The valve of our compressed air regulator closes upward against a brass seat, and needs a soft face that shuts tight with little force. The return spring gives 19 N, of which sliding drag takes about 9 N, so only 10 N is sure.

Heights are from the seat's lower face. The seat has an 8 mm opening with a 0.2 mm chamfer. The brass valve body below it has a flat head of 10.5 mm diameter at −1.5 mm, and a 5 mm nose that rises from it to +1 mm. The soft face belongs on this head, around the nose, and must not be blown off it.

The valve lifts 2 mm and then needs at least 15 mm² of opening. Up to 16 bar stands across it when shut, with the higher pressure below. An 8 mm piston on the valve body, with outlet air behind it, balances nearly all of that push, and the small rest helps to close the valve. The air is oily, at 0 to 50 °C. We make 50,000 regulators a year, with one such face in each.

With only 10 N to close it, the seal should touch the seat along a narrow line. I give it a cone of about 19° that rises into the opening. It meets the lower edge of the seat's chamfer, which is 8.4 mm across. Spread along that edge, the force is 10 / (π × 8.4) = 0.38 N per mm.

The material is nitrile rubber, which withstands oil. It is moulded and vulcanised directly onto the brass head, because a loose washer could be lifted by the air rushing past.

The rubber covers the head to its full 10.5 mm and fits closely around the 5 mm nose, ending 0.2 mm below the nose's top. Under the seat's edge it is 1.8 mm thick, and the cone is laid out to overlap that edge by 0.3 mm, which the rubber has to take up. The outer corner is rounded by 0.3 mm.

Measured square to the cone, a 2 mm lift opens about 39 mm², well above the 15 mm² needed.

The part in CadQuery (millimetres):

```python
"""Poppet seal."""

import cadquery as cq

HEAD_D = 10.5
NOSE_D = 5
SEAL_Z = -1.5

seal = (
    cq.Workplane("XZ")
    .polyline([
        (NOSE_D / 2, SEAL_Z),
        (HEAD_D / 2, SEAL_Z),
        (HEAD_D / 2, -0.05),
        (NOSE_D / 2 + 0.3, 0.8),
        (NOSE_D / 2, 0.8),
    ])
    .close()
    .revolve(360, (0, 0), (0, 1))
    # the rim between the outer wall and the cone
    .edges(cq.selectors.NearestToPointSelector((0, 0, -0.05)))
    .fillet(0.3)
)

result = seal
```
